The nose of a 58 mm wide rotor boom sits on top of a drone's starboard front wing, and this piece fills the space between them. At the boom's centre line, measured aft from the aircraft's nose, the wing runs from -8 to 212 mm and rises 21 mm above its chord. In every 100 mm towards its tip the wing drops by 5 mm, its leading edge runs forward by 30 mm and its trailing edge by 39 mm. The boom's flat underside lies parallel to that chord and 26 mm above it, so about 5 mm over the crest; it runs from 26 to 265 mm, where the boom steps down to its full depth. Two M6 bolts come down through the boom. The one at 103 mm passes through a 14 mm spacer into the wing; the one at 199 mm needs a hold in this piece, by a 16 × 24 × 10 mm threaded block. The joint takes up to 400 N of upward pull, in rain and wind, and the boom's outline should continue smoothly. One per aircraft, 60 a year.

One face of this piece is an aerofoil and the other a flat seat, and the outside has to carry on the boom's rounded lines. I print it in PA12 and paint it; machining three such surfaces for 60 pieces makes no sense.

It is bonded to the wing's upper skin. Over the crest it is only about 5 mm thick at the centre line, and 3.9 mm at the inboard flank, where the drooping wing stands higher; it deepens towards the trailing edge. There is room there for the threaded block, in a pocket open from below, with 6 mm of material above it. If that bolt takes all 400 N, the block presses on about 350 mm² at 1.1 MPa. Tightening loads the plastic more: 2 N m pulls the bolt with about 2 / (0.2 × 0.006) = 1,700 N, which is four times the 400 N and puts 4.8 MPa on the PA12. It bears that. The 10 N m usual for a steel M6 would give 8,300 N and 24 MPa, under which PA12 creeps, so this bolt gets 2 N m and no more, on top of the drag of its locking patch, which is felt as it is screwed in. The front bolt's spacer has a clear 14.2 mm hole, so its clamping force goes to the wing and not through plastic.

Ahead of the seat the saddle rises to form the boom's rounded tip. Behind the wing it drops to the boom's belly and ends 0.5 mm before the step. That tail carries little, so it is hollow, with 3 mm walls.

CAD program (FreeCAD, mm):

```python
"""Starboard front saddle.

x runs to port from the boom's centre line, y aft from the aircraft's nose, and z up from the ground, not from the wing's chord.
The saddle is drawn for port and mirrored at the end."""

import math
import FreeCAD as App
import Part
from FreeCAD import Vector

EDGE = 1.2  # half the thickness of a trailing edge
BOND = 0.1  # glue line
SEAM = 0.5  # gap between the saddle and the boom, ahead of the boom's flat underside and at its step
FRONT_ROWS = [(250, 177, 775, 63, 30), (300, 175, 675, 52, 26), (360, 173, 565, 42, 21), (420, 169, 474, 33, 17.5), (490, 156, 418, 27, 14.5),
              (600, 123, 365, 23.5, 13), (800, 60, 298, 22, 12.5), (1030, -8, 212, 21, 12), (1330, -99, 86, 18, 10), (1570, -172, -7, 15.5, 9),
              (1640, -187, -38, 14, 8), (1700, -164, -60, 10, 6), (1740, -114, -67, 4.5, 3), (1765, -76, -66, 1.5, 1.5)]
FRONT_Z, FRONT_RISE, FRONT_PITCH = 477, -0.05, 0.07  # leading edge at the root; 3 degrees of droop, 4 of incidence
BOOM_X = 1030
BOOM = [(4, 5, 458, 470), (10, 14, 450, 476), (28, 22, 442, 483), (60, 26, 436, 489), (103, 28, 432, 494), (199, 29, 424, 502), (265, 29, 413, 506),
        (360, 29, 392, 510), (450, 29, 368, 513), (520, 29, 359, 515), (596, 29, 372, 517), (715, 29, 407, 520), (800, 29, 423, 522), (980, 29, 439, 524),
        (1170, 29, 446, 524), (1380, 29, 442, 521), (1610, 29, 429, 514), (1780, 29, 412, 506), (1900, 29, 400, 500), (1965, 29, 397, 497),
        (2065, 29, 405, 493), (2115, 28, 421, 491), (2140, 21, 434, 489), (2150, 9, 446, 486)]


def along(rows, s):
    """The row at station s, on fair curves that pass through the given rows and never overshoot them."""
    keys = [r[0] for r in rows]
    k = max([0] + [i for i, key in enumerate(keys[:-1]) if key <= s])
    step = keys[k + 1] - keys[k]
    t, out = (s - keys[k]) / step, []
    for c in range(1, len(rows[0])):
        def rate(i):
            return (rows[i + 1][c] - rows[i][c]) / (keys[i + 1] - keys[i])

        def slope(i):
            if i in (0, len(rows) - 1):
                return rate(min(i, len(rows) - 2))
            p, q, a, b = rate(i - 1), rate(i), keys[i] - keys[i - 1], keys[i + 1] - keys[i]
            return 3 * (a + b) / ((a + 2 * b) / p + (2 * a + b) / q) if p * q > 0 else 0

        out.append((1 + 2 * t) * (1 - t) ** 2 * rows[k][c] + t * (1 - t) ** 2 * step * slope(k)
                   + t * t * (3 - 2 * t) * rows[k + 1][c] + t * t * (t - 1) * step * slope(k + 1))
    return out


def steps(a, b, count):
    return [a + (b - a) * k / count for k in range(count + 1)]


def crowded(a, b, count, first=0.0, last=0.0):
    """Stations from a to b that crowd toward the first and the last end, where the shape turns fastest."""
    return [a + (b - a) * (t - first * t * (1 - t) ** 2 + last * t * t * (1 - t)) for t in steps(0, 1, count)]


def curve(points):
    spline = Part.BSplineCurve()
    spline.interpolate(Points=points, Parameters=[float(i) for i in range(len(points))])
    return spline.toShape()


def loop(*runs):
    """A closed wire: each run is a spline through its points, or a corner, and straight lines join the runs."""
    edges = []
    for run, after in zip(runs, runs[1:] + runs[:1]):
        if len(run) > 1:
            edges.append(curve(run))
        if (run[-1] - after[0]).Length > 1e-6:
            edges.append(Part.makeLine(run[-1], after[0]))
    return Part.Wire(edges)


def loft(sections):
    return Part.makeLoft(sections, True, False, False, 8)


def prism(corners, way):
    points = [Vector(*c) for c in corners]
    return Part.Face(Part.makePolygon(points + points[:1])).extrude(Vector(*way))


def thickness(t):
    """The NACA four-digit thickness curve at t squared of the chord; 1 at its crest, 0 at both ends."""
    return 10 * (0.2969 * t - 0.126 * t ** 2 - 0.3516 * t ** 4 + 0.2843 * t ** 6 - 0.1036 * t ** 8)


def skin(s, t):
    """The y and the height above the chord of the front wing's upper skin, at station s and t squared of the chord."""
    lead, trail, up, _ = along(FRONT_ROWS, s)
    return lead + (trail - lead) * t * t, (up - 0.3 * EDGE) * thickness(t) + EDGE * t * t


def place(x, y, h):
    """The point at height h above the front wing's chord plane."""
    return Vector(x, y, FRONT_Z + FRONT_RISE * (x - FRONT_ROWS[0][0]) - FRONT_PITCH * (y - FRONT_ROWS[0][1]) + h)


def boom_lines(y, inset=0.0):
    def lines(y):
        return along(BOOM, y)
    return [v + way * inset * math.hypot(1, b - a) for v, a, b, way in zip(lines(y), lines(y - 0.5), lines(y + 0.5), (-1, 1, -1))]


def boom_arc(y, inset, side, first, last):
    """Points on the rounded back (1) or belly (-1) of the boom's section, between two angles from its +x flank."""
    half, bottom, top = boom_lines(y, inset)
    _, low, high = boom_lines(y)
    r = min(0.38 * (high - low), 24) - inset
    return [Vector(half * math.cos(a), y, (top if side > 0 else bottom) + side * r * (math.sin(a) - 1))
            for a in steps(math.radians(first), math.radians(last), 6)]


def boom_loft(stations):
    return loft([loop(boom_arc(y, 0, -1, 100, 0), boom_arc(y, 0, 1, 0, 100)) for y in stations])


BOOM_STATIONS = crowded(BOOM[0][0], BOOM[-1][0], 72, 0.9, 0.95)
M6_CLEAR = 6.6
BLOCK_W = 16
SEAT_Y, SEAT_Z, SEAT_END, BOOM_NOSE = 10, 476, 265, 26  # the front seat has the wing's incidence
BOOM_BOLTS = (103, 199)
BLOCK_LENGTH = 24
SADDLE_HOLLOW = (228, 3)  # station at which the front saddle's tail is hollow, and its wall
SPACER_D = 14
SADDLE_BLOCK_DOWN = 6
FRONT_SEAT = App.Placement(Vector(0, SEAT_Y, SEAT_Z), App.Rotation(Vector(1, 0, 0), -math.degrees(math.atan(FRONT_PITCH))))
SEAT_BOLTS = [FRONT_SEAT * App.Placement(Vector(0, y - SEAT_Y, 0), App.Rotation()) for y in BOOM_BOLTS]


def seat_z(y):
    return SEAT_Z - FRONT_PITCH * (y - SEAT_Y)


def saddle_hollow():
    """The tail of the front saddle, behind the wing, is open toward the boom's step."""
    start, wall = SADDLE_HOLLOW

    def section(y):
        belly = boom_arc(y, wall, -1, 0, 180)
        return loop(belly, *[[Vector(end.x, y, seat_z(y) - wall)] for end in (belly[-1], belly[0])])
    return loft([section(y) for y in steps(start, SEAT_END, 3)])


def make_port_front_saddle():
    def over_wing(x):
        top = [place(x, y, h + BOND) for y, h in (skin(x, t) for t in steps(0.02, 1, 12))]
        return loop(top, [top[-1] + Vector(0, 1, -70)], [top[0] + Vector(0, -1, -70)])

    half = boom_loft([y for y in BOOM_STATIONS if y < SEAT_END + 90])
    half = half.common(prism([(0, y, z) for y, z in ((-20, 380), (SEAT_END - SEAM, 380), (SEAT_END - SEAM, seat_z(SEAT_END - SEAM)),
                                                     (BOOM_NOSE - SEAM, seat_z(BOOM_NOSE - SEAM)), (BOOM_NOSE - SEAM, 520), (-20, 520))], (50, 0, 0)))
    saddle = half.fuse(half.mirror(Vector(0, 0, 0), Vector(1, 0, 0))).removeSplitter()
    saddle = saddle.cut(loft([over_wing(BOOM_X + x) for x in (-35, 0, 35)]).translated(Vector(-BOOM_X, 0, 0)))
    for at, d in zip(SEAT_BOLTS, (SPACER_D + 2 * BOND, M6_CLEAR)):
        saddle = saddle.cut(Part.makeCylinder(d / 2, 90, Vector(0, 0, -45)).transformed(at.toMatrix()))
    # pocket for the saddle block
    width, length = BLOCK_W + 2 * BOND, BLOCK_LENGTH + 2 * BOND
    pocket = Part.makeBox(width, length, 50, Vector(-width / 2, -length / 2, -SADDLE_BLOCK_DOWN - 50))
    saddle = saddle.cut(pocket.transformed(SEAT_BOLTS[1].toMatrix()))
    return saddle.cut(saddle_hollow())


shape = make_port_front_saddle()

result = shape.mirror(Vector(0, 0, 0), Vector(1, 0, 0))
Part.show(result)
```
